The nose of a patient capsule is bare 2 mm sheet metal, close to the patient's feet. It needs a lining against blows and thrown stones. Datum: the nose's inner face on the centreline, at deck height.

- The nose stands upright to z = 196 mm, then leans back 0.75 mm per mm of height. It is 546 mm wide inside at that bend and narrows toward the roof.
- The floor's top is at z = 8.
- Side linings start 16 mm behind the nose.
- Two M5 studs stand on the nose at z = 145, y = ±140, each on a foot 6.5 mm across and 1 mm high; their cap nuts bear on the lining's face with a 14 mm flange.
- A lamp's M12 nut, 20.8 mm across its corners, sits at z = 62, y = 0, and must stay within reach of a socket spanner.
- It is hosed and disinfected; -20 to +45 °C.
- 150 a year.

Polypropylene takes blows without shattering at room temperature, doesn't rot and stands disinfectant. A 6 mm sheet still leaves 8 to 10 mm to the side linings. In hard frost the material grows brittle, so a blow test at -20 °C is due.

The nose has two planes, so the sheet has one bend of 37°. It is laser-cut flat and bent hot over a form, because cold polypropylene springs back. The lower part is 450 mm wide; above the bend the outline narrows to 230 mm at the top, following the nose.

Two 8 mm holes go over the studs, with 1.5 mm of play round their feet. Polypropylene grows about 0.15 mm per metre and degree, aluminium 0.023. Over the 280 mm between the studs the sheet therefore gains 0.9 mm on the nose from 20 to 45 °C, and loses 1.4 mm down to -20 °C. The play covers both, so the sheet slides under the nuts' flanges and stays flat.

Round the lamp's nut there is a 34 mm hole. That leaves 6.6 mm beside the nut's corners for the wall of a socket, and the lamp can be changed with the lining in place.

The model, in CadQuery:

```python
"""Nose liner, drawn where it stands in the vehicle: the brief's datum is at (-1028, 0, 865), and +x points into the capsule."""

import math
import cadquery as cq

SKIN = 2
CAP_NOSE_X = -1030
BASE_Y = 235
BASE_Z = 888
SCREEN = 0.75  # slope of the upper facet
LINER_T = 6
LAMP_Z = 927

chine, half = 1061, BASE_Y - 10
front = CAP_NOSE_X + SKIN
fold = math.atan(SCREEN)
bend_r = 2 * LINER_T  # outer radius
setback = (SKIN + bend_r) * math.tan(fold / 2)  # from the chine to either end of the bend


def up_screen(z):
    """Distance from the chine, measured up the sloping facet."""
    return (z - chine) / math.cos(fold)


bend_half = half - (half - 185) * setback / up_screen(1190)

# upright facet
lower = cq.Workplane("XY", origin=(front, 0, BASE_Z)).box(
    LINER_T, 2 * half, chine - setback - BASE_Z, centered=(False, True, False)
)

# bend along the chine
bend = (
    cq.Workplane("XY", origin=(front, 0, chine - setback))
    .center(LINER_T / 2, 0)
    .rect(LINER_T, 2 * bend_half)
    .revolve(math.degrees(fold), (bend_r - LINER_T / 2, 0), (bend_r - LINER_T / 2, 1))
)

# sloping facet, drawn on its outer face
inward = cq.Vector(math.cos(fold), 0, -math.sin(fold))
screen = (
    cq.Workplane(cq.Plane(cq.Vector(CAP_NOSE_X, 0, chine) + inward * SKIN, (0, 1, 0), inward))
    .polyline([
        (-bend_half, setback),
        (bend_half, setback),
        (185, up_screen(1190)),
        (115, up_screen(1228)),
        (-115, up_screen(1228)),
        (-185, up_screen(1190)),
    ])
    .close()
    .extrude(LINER_T)
)

# holes for the studs and the lamp
stud_holes = (
    cq.Workplane("YZ", origin=(CAP_NOSE_X, 0, 0))
    .pushPoints([(y, 1010) for y in (-140, 140)])
    .circle(8 / 2)
    .extrude(12)
)
lamp_hole = cq.Workplane("YZ", origin=(CAP_NOSE_X, 0, LAMP_Z)).circle(34 / 2).extrude(12)

result = lower.union(bend).union(screen).cut(stud_holes).cut(lamp_hole)
```
